In the third stage of a servo's gear train, this wheel takes 0.29 N m at stall from a hardened steel pinion with 10 teeth of module 0.4, pressure angle 20°, profile shift +0.45, on a centre distance of 9 mm and over 2 mm of height. It passes the torque to a second hardened pinion on its own axis, whose end is a toothed stub 6.53 ±0.012 mm across and 2 mm long. A 6.7 mm collar turns 10.75 mm from the wheel's axis at the same height, the gear cover's side walls stand 7.46 mm from that axis, and the wheel must stay clear of both; the train runs in grease, and we need 50,000 wheels a year.

The centre distance fixes the teeth: 2 × 9 / 0.4 = 45 in all, so 35 here, with a shift of −0.45 to match the pinion.

Flank pressure decides the material. The rim force is 0.29 / 0.007 = 41 N on a 2 mm face, which gives about 1,230 MPa at the pitch point between steel teeth. Brass would dent. 42CrMo4 as sold, at about 30 HRC, carries it and can still be hobbed, so there is no heat treatment to distort the teeth.

The blank is a plain turned ring, 14.45 mm across, which passes the collar with 0.17 mm to spare and the cover's walls with 0.23 mm. Its bore is 6.5 mm, reamed to H6. With the stub's band every pair is 0.009 to 0.042 mm tight, and the stub's teeth bed into the bore. The teeth are thinned by 0.04 mm for backlash, and the edges are broken by 0.1 mm.

CAD program (FreeCAD, mm):

```python
"""Wheel 3."""

import math
import FreeCAD as App
import Part
from FreeCAD import Vector

CHAMBER_WIDTH = 16.5
STAGES = [(0.3, 9, 45, 0.45, 1.2), (0.3, 11, 49, 0.35, 1.4), (0.4, 10, 35, 0.45, 2), (0.5, 12, 31, 0.45, 3.6)]  # modules of stock hobs
PRESSURE_ANGLE = 20
BACKLASH = [(0, 0.05), (0, 0.04), (0, 0.04), (0.03, 0)]
TIP_STEP, WALL_GAP = 0.05, 0.3  # outside diameters are rounded to this step; the gap to the gear chamber's wall caps only the last stage's wheel, not this one
WHEEL_BORES = [3.5, 4.5, 6.5]
BREAK = 0.1


def tip_d(module, teeth, shift):
    return round(min(TIP_STEP * round(module * (teeth + 2 + 2 * shift) / TIP_STEP), CHAMBER_WIDTH - 2 * WALL_GAP), 2)


def wheel_teeth(stage):
    module, _, teeth, shift, _ = STAGES[stage]
    return module, teeth, -shift


def tooth_gaps(module, teeth, shift, backlash):
    """The gaps of an involute spur gear, the first one on +x."""
    alpha, pitch_r = math.radians(PRESSURE_ANGLE), module * teeth / 2
    base_r, root_r, out_r = pitch_r * math.cos(alpha), pitch_r + module * (shift - 1.25), pitch_r + module * (shift + 1.1)
    involute = lambda a: math.tan(a) - a
    at_pitch = (module * (math.pi / 2 - 2 * shift * math.tan(alpha)) + backlash) / (2 * pitch_r)

    def flank(r, side):
        turn = at_pitch + involute(math.acos(min(base_r / r, 1))) - involute(alpha)
        return Vector(r * math.cos(turn), side * r * math.sin(turn), 0)

    start_r = max(base_r, root_r) if base_r - root_r > 0.02 else root_r
    edges = []
    for side in (1, -1):
        edges.append(Part.Arc(*(flank(r, side) for r in (start_r, (start_r + out_r) / 2, out_r))).toShape())
        if start_r > root_r:
            edges.append(Part.LineSegment(flank(root_r, side), flank(start_r, side)).toShape())
    edges.append(Part.LineSegment(flank(root_r, 1), flank(root_r, -1)).toShape())
    edges += Part.makePolygon([flank(out_r, 1), Vector(out_r + module, 0, 0), flank(out_r, -1)]).Edges
    gap = Part.Face(Part.Wire(Part.sortEdges(edges)[0]))
    return [gap.rotated(Vector(0, 0, 0), Vector(0, 0, 1), 360 * i / teeth) for i in range(teeth)]


def outline(points):
    """A closed polygon: (r, z) for a turned piece."""
    corners = [Vector(r, 0, z) for r, z in points]
    return Part.Face(Part.makePolygon(corners + corners[:1]))


def ring(bore, d, length, edge=BREAK):
    """Section of a plain turned ring with its four edges broken."""
    r0, r1 = bore / 2, d / 2
    return [(r0 + edge, 0), (r1 - edge, 0), (r1, edge), (r1, length - edge), (r1 - edge, length), (r0 + edge, length), (r0, length - edge), (r0, edge)]


stage = 2

face = STAGES[stage][4]
wheel = outline(ring(WHEEL_BORES[stage], tip_d(*wheel_teeth(stage)), face)).revolve(Vector(0, 0, 0), Vector(0, 0, 1), 360)
wheel = wheel.cut([gap.extrude(Vector(0, 0, face)) for gap in tooth_gaps(*wheel_teeth(stage), BACKLASH[stage][1])])

result = wheel
Part.show(result)
```
